Under every paw of a plush cat goes a pink pad with the look and feel of a cat's own, one and the same for all four paws, so 80,000 a year. The sole it sits on is short plush, 59 mm long and about 48 mm wide, nearly flat: 13 mm from its middle line it has fallen away by only 0.5 mm, and its last 20 mm round off toward the toes. As the cat lies, the lowest sole has about 3 mm of air above the table, and the pad should stay within that; it is pressed and rubbed by fingers.

The 3 mm of air decides the thickness. A base of 1.2 mm carries cushions that rise another 1.4 mm, 2.6 mm in all.

The base is an oblong of 28 × 26 mm with 11 mm corners. Within that width the sole drops only 0.5 mm, which glue and plush take up, so the back can stay flat and is glued over its whole area. The large corner radius leaves no point for a fingernail to lift.

One cushion 14 mm across and four toes of 5.6 mm, on an arc round the front, make the paw recognisable by touch. All are shallow caps of a sphere, so they leave the mould without undercuts.

It is injection moulded in PVC, coloured through, so rubbing can't wear the pink off. The pad is symmetrical left to right, and one mould serves all four paws.

CAD program (build123d, mm):

```python
"""Paw pad. Glued under the paw at z = 0: one large cushion and four toes."""

import math
from build123d import *

DRAFT = 1.0
PAD_SIZE = (28, 26)
PAD_SKIN = 1.2
PAD_RISE = 1.4


def polar(radius, degrees):
    return radius * math.cos(math.radians(degrees)), radius * math.sin(math.radians(degrees))


def drafted(sketch, root, tip, draft=DRAFT, mode=Mode.ADD):
    """The sketch, extruded from height root to tip; it narrows by the draft."""
    for face in sketch.faces():
        face = face if face.normal_at().Z > 0 else -face
        solid = Solid.extrude_taper(face, (0, 0, abs(tip - root)), draft) if draft else Solid.extrude(face, (0, 0, abs(tip - root)))
        add(Pos(0, 0, root) * (solid if tip > root else solid.mirror(Plane.XY)), mode=mode)


def oblong(x0, x1, y0, y1, radius=0.0):
    face = Face.make_rect(x1 - x0, y1 - y0).translate(((x0 + x1) / 2, (y0 + y1) / 2))
    return face.fillet_2d(radius, face.vertices()) if radius else face


with BuildPart() as pad:
    drafted(oblong(-PAD_SIZE[0] / 2, PAD_SIZE[0] / 2, -PAD_SIZE[1] / 2, PAD_SIZE[1] / 2, 11), 0, -PAD_SKIN, 3)
    for spot, d in (((-5, 0), 14), *((polar(9.3, a), 5.6) for a in (-62, -21, 21, 62))):
        ball = (d * d / 4 + PAD_RISE ** 2) / (2 * PAD_RISE)
        with BuildPart(mode=Mode.PRIVATE) as cushion:
            with Locations((*spot, ball - PAD_SKIN - PAD_RISE)):
                Sphere(ball)
            split(bisect_by=Plane.XY.offset(-PAD_SKIN), keep=Keep.BOTTOM)
        add(cushion.part)

result = pad.part
```
